A bait boat shows four small lamps, and each needs a holder that joins a light-emitting diode, a lens and the deck. Taking the deck's seat as zero, the deck offers a 9.1 mm hole, open behind, inside a flat recess 12.8 mm across. The 5 mm diode comes from behind; its 5.8 mm rim must stop 6 mm below the seat, and its dome reaches 1.6 mm above it. The flat-backed lens is 8 mm across with a 1.4 mm high edge, and goes in from the front. Rain and spray reach the outside, loads are negligible, and 16,000 holders are needed a year.

At 16,000 a year a small round holder is a clear case for injection moulding. ABS suits the negligible load and takes adhesive, which both holds and seals diode, lens and deck.

The 9 mm spigot reaches 6 mm below the seat, so its end face stops the diode's rim. Its tip narrows to 8 mm to find the hole. The bore opens from 5.1 to 5.3 mm toward the front, which lets the core pin draw and leaves nearly 2 mm of wall.

A 12.5 mm flange sits in the recess with 0.15 mm to spare all round. The lens rests 3.1 mm above the seat, 1.5 mm clear of the diode's dome. Its pocket is 1.4 mm deep, so the lens's straight edge is sunk and only the dome stands out.

CAD program (build123d, mm):

```python
"""Lamp bezel. Holds a 5 mm LED from behind and the lens from the front; z = 0 lies on the deck."""

from build123d import *

LAMP_D, LAMP_L, LAMP_FLANGE_D, BEZEL_H, LENS_D, LENS_AT = 9, 6, 12.5, 4.5, 8, 3.1


def turned(profile):
    """A solid of revolution about z, from the (r, z) corners of its half section."""
    with BuildPart() as part:
        with BuildSketch(Plane.XZ):
            Polygon(*profile, align=None)
        revolve(axis=Axis.Z)
    return part.part


with BuildPart() as bezel:
    add(turned([(2.55, -LAMP_L), (LAMP_D / 2 - 0.5, -LAMP_L), (LAMP_D / 2 - 0.08, -LAMP_L + 0.6), (LAMP_D / 2, 0), (LAMP_FLANGE_D / 2, 0), (LAMP_FLANGE_D / 2 - 0.15, BEZEL_H - 1),
                (LAMP_FLANGE_D / 2 - 1, BEZEL_H), (LENS_D / 2 + 0.1, BEZEL_H), (LENS_D / 2 + 0.05, LENS_AT), (2.65, LENS_AT)]))

result = bezel.part
```
